Air that leaks in between a fan and its inlet duct never passes the cleaner's dust bin. This joint needs a seal.

- The fan's inlet is a round hole, 26 mm in diameter, in a flat top face 64 mm across.
- The duct's floor lies 1.0 mm above that face and has a 26 mm hole on the same axis.
- The fan pulls up to 2 kPa below the room's pressure.
- The duct is screwed down after the fan and must not be forced up by the seal.
- The fan hums at 19,500 rpm; as little of that as possible should reach the duct.
- The air here is filtered, at 5 to 40 °C.
- 60,000 a year.

The joint is flat, still and lightly loaded, so a soft ring between the faces is enough. Foam sheet fits: it closes at low force, takes up differences in height and passes on little of the fan's hum. It is cut on a steel-rule die.

The ring is 1.5 mm thick. In the 1.0 mm gap it is squeezed by a third, which closes its surface against both faces without lifting the duct.

The hole is 26 mm, the same as the two openings, so no edge stands in the air. The outside is 33 mm, which gives a sealing band 3.5 mm wide. That is broad enough to handle and to glue onto the fan before the duct goes on, and the suction of 2 kPa cannot draw it inward.

The model, in build123d:

```python
"""Fan gasket."""

import math
from build123d import *

DRAFT = 0.6  # degrees
FAN_EYE = 26


def disc(x, y, d):
    return lambda grow=0.0: Wire.make_circle(d / 2 + grow, Plane((x, y, 0)))


def tapered(outline, z0, z1, grow=0.0, draft=DRAFT):
    """An outline drawn from z0 to z1; it narrows on the way by its draft."""
    first = outline(grow).moved(Pos(0, 0, z0))
    if not draft:
        return Solid.extrude(Face(first), (0, 0, z1 - z0))
    body = Solid.make_loft([first, outline(grow - abs(z1 - z0) * math.tan(math.radians(draft))).moved(Pos(0, 0, z1))], ruled=True)
    straight = [face for face in body.faces().filter_by(GeomType.BSPLINE) if not face.edges().filter_by(GeomType.CIRCLE)]
    planes = [Face(Wire.make_polygon([edge @ 0 for edge in face.outer_wire().order_edges()])) for face in straight]  # the loft's straight sides, as true planes
    return Solid(Shell([face for face in body.faces() if face not in straight] + planes)) if straight else body


def pad(outlines, z0, z1, grow=0.0, draft=DRAFT, on=(Location(),), twin=False, mode=Mode.ADD):
    """Extrudes outlines on the part that is being built; on: the planes that they lie on; twin: on the left side too."""
    solids = [tapered(o, z0, z1, grow, draft).moved(p) for o in (outlines if isinstance(outlines, list) else [outlines]) for p in on]
    add(solids + [s.mirror(Plane.YZ) for s in solids if twin], mode=mode)


def pocket(outlines, z0, z1, grow=0.0, draft=DRAFT, **where):
    pad(outlines, z0, z1, grow, draft, mode=Mode.SUBTRACT, **where)


with BuildPart() as gasket:
    pad(disc(0, 0, FAN_EYE + 7), 0, 1.5, draft=0)
    pocket(disc(0, 0, FAN_EYE), 0, 1.5, draft=0)

result = gasket.part
```
